- Passes a small solar motor's torque to the axle gear of a toy: 0.65 mN m rated, 0.9 mN m peak, 1,800 rpm without load. Reduction 6:1.
- Datum: the motor's mounting face, z along the shaft.
- The shaft is smooth, 2 mm in diameter, and ends at z = 10.5. Screw heads beside it reach z = 4.1.
- Mating gear: acetal, 60 teeth, module 0.5, 20° pressure angle, profile shift −0.3, tip radius 15.5 mm, teeth thinned by 0.13 mm at the pitch circle for backlash. Its teeth lie from z = 8.2 to 9.7 and drift 0.4 mm either way.
- Centre distance: 17.63 mm, up to 0.25 mm more or less, because the seats are cut in wood.
- A child presses it on by hand with less than 50 N; it needs a positive stop.
- Runs dry, indoors. 20,000 a year.

Six to one against 60 teeth gives ten teeth. I mould them in PA6, which runs dry against the gear; at this number one small tool is cheaper than cutting each pinion.

Profile shift of +0.3 balances the gear's −0.3 and thickens the pinion's teeth at the root. The lower flanks are relieved so that the gear's deep tips clear them when the centres close up.

The pinion is 5 mm long, from z = 6.3 to 11.3. It covers the gear through its full drift and stays clear of the screws. A 0.8 mm closed end stops on the shaft and gives a central gate, so no weld line crosses the thin wall.

The bore is 2.05 mm with five crush ribs, each under a tooth where there is more material. They go on with 30 to 40 N. At 1 mm radius, 30 N holds 30 N mm against 0.9.

The part in CadQuery (millimetres):

```python
"""Pinion. z = 0 is its open end, 6.3 mm from the motor's mounting face; z runs toward the closed end."""

from math import acos, cos, hypot, pi, radians, sin, tan
import cadquery as cq

BORE, LEAD_IN = 2.05, 0.3
CRUSH_RIBS, CRUSH_BORE, CRUSH_W = 5, 1.9, 0.2
CRUSH_L = 2.5
MODULE, PRESSURE_ANGLE, SHIFT = 0.5, 20, 0.3
PINION_ADDENDUM = 1
PINION_DEDENDUM = 1.6
PINION_THINNING = 0.02
TOOTH_ROOT_R = 0.15
UNDERCUT = 0.6  # below the base circle the pinion's flanks aim at this radius, and so clear the gear's tips
PINION_TEETH, PINION_L, PINION_END = 10, 5, 0.8  # the motor's shaft bottoms on its closed end


def turned(*profile):
    """Revolves a profile of (radius, z) points."""
    return cq.Workplane("XZ").polyline(profile).close().revolve(360, (0, 0), (0, 1))


def shaft_bore(mouth, end, ribs=CRUSH_L):
    """Bore for a 2 mm shaft, with a lead-in at its mouth and the crush ribs at its far end."""
    r = BORE / 2
    bore = turned((0, mouth), (r + LEAD_IN, mouth), (r, mouth + LEAD_IN), (r, end), (0, end))
    floor = cq.Workplane("XY", origin=(0, 0, end - ribs))
    crush = (
        floor.polarArray(r, 0, 360, CRUSH_RIBS)
        .box(2 * (BORE - CRUSH_BORE), CRUSH_W, ribs, centered=(True, True, False))
        .cut(floor.circle(CRUSH_BORE / 2).extrude(ribs))
    )
    return bore.cut(crush)


def spur(teeth, length, shift, addendum, dedendum, thinning, undercut=0):
    """Involute wheel with a tooth on +x."""
    pitch, angle = MODULE * teeth / 2, radians(PRESSURE_ANGLE)
    base, root, tip = pitch * cos(angle), pitch + MODULE * (shift - dedendum), pitch + MODULE * (shift + addendum)
    thick = MODULE * (pi / 2 + 2 * shift * tan(angle)) - thinning

    def flank(r, side):
        roll = acos(min(base / r, 1))
        half = thick / (2 * pitch) + tan(angle) - angle - tan(roll) + roll
        return r * cos(half), side * r * sin(half)

    start = max(base, root)
    middle = (start + tip) / 2
    tooth = (
        cq.Workplane("XY")
        .moveTo(undercut, 0)
        .lineTo(*flank(start, 1))
        .threePointArc(flank(middle, 1), flank(tip, 1))
        .threePointArc((tip, 0), flank(tip, -1))
        .threePointArc(flank(middle, -1), flank(start, -1))
        .close()
        .extrude(length)
    )
    wheel = cq.Workplane("XY").circle(root).extrude(length)
    for i in range(teeth):
        wheel = wheel.union(tooth.rotate((0, 0, 0), (0, 0, 1), i * 360 / teeth))
    return (
        wheel.edges("|Z")
        .filter(lambda e: hypot(e.Center().x, e.Center().y) < root + 0.001)
        .fillet(TOOTH_ROOT_R)
    )


pinion = spur(PINION_TEETH, PINION_L, SHIFT, PINION_ADDENDUM, PINION_DEDENDUM, PINION_THINNING, UNDERCUT)
pinion = pinion.cut(shaft_bore(0, PINION_L - PINION_END))  # each rib lies under a tooth

result = pinion
```
